This bracket carries a sliding arm over a fixed beam. All sizes run from the beam's front face (y) and underside (z); x is from the bracket's middle. The beam is 80 deep and 90 high, with a slot in its rear face from z 61.5 to 78.

Inside the slot, a carriage offers a seat at y 66, in a groove from z 66.9 to 77.1, with M5 threads 15 deep at z 72, x ±10.5 and ±21. Above the beam, a saddle stands at z 100.5, y 13 to 67. Eight M3 screws enter it from below at x -21.5 and -6.5, y 17, 27, 53 and 63. The arm slides past with a mouth 56 wide. A flat cable, 9 wide with its middle at x 1.5, follows the bracket's outside from the slot to the top and needs a bend of at least 10 at the bottom. A cable cover screws on behind, M3 at x ±20, z 86.

The worst moment is 34 N m, tipping the arm forward. 400 a year.

The shape is one constant section, a hook from the slot round to the top of the beam, so I extrude it in 6063-T6, saw it 54 wide and drill it. At 54 it passes the arm's 56 mm mouth.

The lip is 10 high and fits the carriage's groove. The upright is 10.5 thick and the deck 9; both clear the beam by 1.5. At the rear row of saddle screws about 42 mm of width is left: 34 N m / (42 x 9² / 6 mm³) = 60 MPa, well under the alloy's yield.

The outer bottom corner has a radius of 10 for the cable. The M5 heads sink 9.5, out of the cover's way, and the cable passes between the inner two. Their counterbores would run out to a thin burr in that round, so each is cut open downward. The saddle's screw heads sink 4 into the deck, clear of the beam's top.

CAD program (CadQuery, mm):

```python
"""Hook. The bracket that leaves the slot and reaches over the beam to carry the arm."""

import cadquery as cq

PITCH = {2: 0.4, 2.5: 0.45, 3: 0.5, 4: 0.7, 5: 0.8, 8: 1.25, 10: 1.5, 12: 1.5}
CORE = {2: 1.6, 2.5: 2.05, 3: 2.5, 4: 3.3, 5: 4.2, 8: 6.8, 10: 8.5, 12: 10.5}  # tap drills
CLEAR = {2: 2.4, 2.5: 2.9, 3: 3.4, 4: 4.5, 5: 5.5}
SPOT = {2: 4.2, 2.5: 4.9, 3: 6.1, 4: 7.6, 5: 9.2}  # counterbores
LEAD_IN = 0.3
SHORT_BLOCK = {9: (20, 28.9, 10, 15, 3), 7: (17, 22.5, 8, 12, 2)}
HOOK_W, HOOK_Y, HOOK_Z, HOOK_R = 54, (66, 81.5, 92), (67, 77, 91.5, 100.5), 10
HOOK_SCREWS, HOOK_SEAT = (-21, -10.5, 10.5, 21), 82.5
GUARD_SCREWS = [(-20, 86), (20, 86)]
Y_RAIL_X = -14
Y_BLOCKS = (22, 58)
SADDLE_Y = (13, 67)
SADDLE_SCREWS = [(Y_RAIL_X + s * SHORT_BLOCK[9][3] / 2, y + t * SHORT_BLOCK[9][2] / 2) for y in Y_BLOCKS for s in (-1, 1) for t in (-1, 1)]


def hook_body():
    (tip, inner, outer), (low, lip, deck, top) = HOOK_Y, HOOK_Z
    return (
        cq.Workplane("YZ")
        .polyline([(tip, low), (outer, low), (outer, top), (SADDLE_Y[0], top), (SADDLE_Y[0], deck), (inner, deck), (inner, lip), (tip, lip)])
        .close()
        .extrude(HOOK_W / 2, both=True)
        .edges("|X and >Y and <Z")
        .fillet(HOOK_R)
        .edges("|X and >Y and >Z")
        .fillet(4)
        .edges(cq.selectors.BoxSelector((-1, inner - 1, lip - 1), (1, inner + 1, deck + 1)))
        .fillet(1)
        .edges(cq.selectors.BoxSelector((-1, tip - 1, low - 1), (1, tip + 1, lip + 1)))
        .chamfer(LEAD_IN)
    )


HOOK_SINK = 4

back = cq.Workplane("ZX", origin=(0, HOOK_Y[2], 0))  # local x is Z, local y is X
under = cq.Workplane("YX", origin=(0, 0, HOOK_Z[2]))  # local x is Y, local y is X
screw_z = sum(HOOK_Z[:2]) / 2

result = (
    hook_body()
    .copyWorkplane(back)
    .pushPoints([(screw_z, x) for x in HOOK_SCREWS])
    .cboreHole(CLEAR[5], SPOT[5], HOOK_Y[2] - HOOK_SEAT, HOOK_Y[2] - HOOK_Y[0])
    # opens each counterbore through the round, where its wall would run out to a burr
    .copyWorkplane(back)
    .pushPoints([((HOOK_Z[0] + screw_z) / 2, x) for x in HOOK_SCREWS])
    .rect(screw_z - HOOK_Z[0], 5)
    .cutBlind(HOOK_SEAT - HOOK_Y[2])
    # blind threads, with the tap drill's hole under them
    .copyWorkplane(back)
    .pushPoints([(z, x) for x, z in GUARD_SCREWS])
    .cboreHole(CORE[3], 3, 7, 7 + 1.7 * PITCH[3])
    .copyWorkplane(under)
    .pushPoints([(y, x) for x, y in SADDLE_SCREWS])
    .cboreHole(CLEAR[3], SPOT[3], HOOK_SINK, HOOK_Z[3] - HOOK_Z[2])
)
```
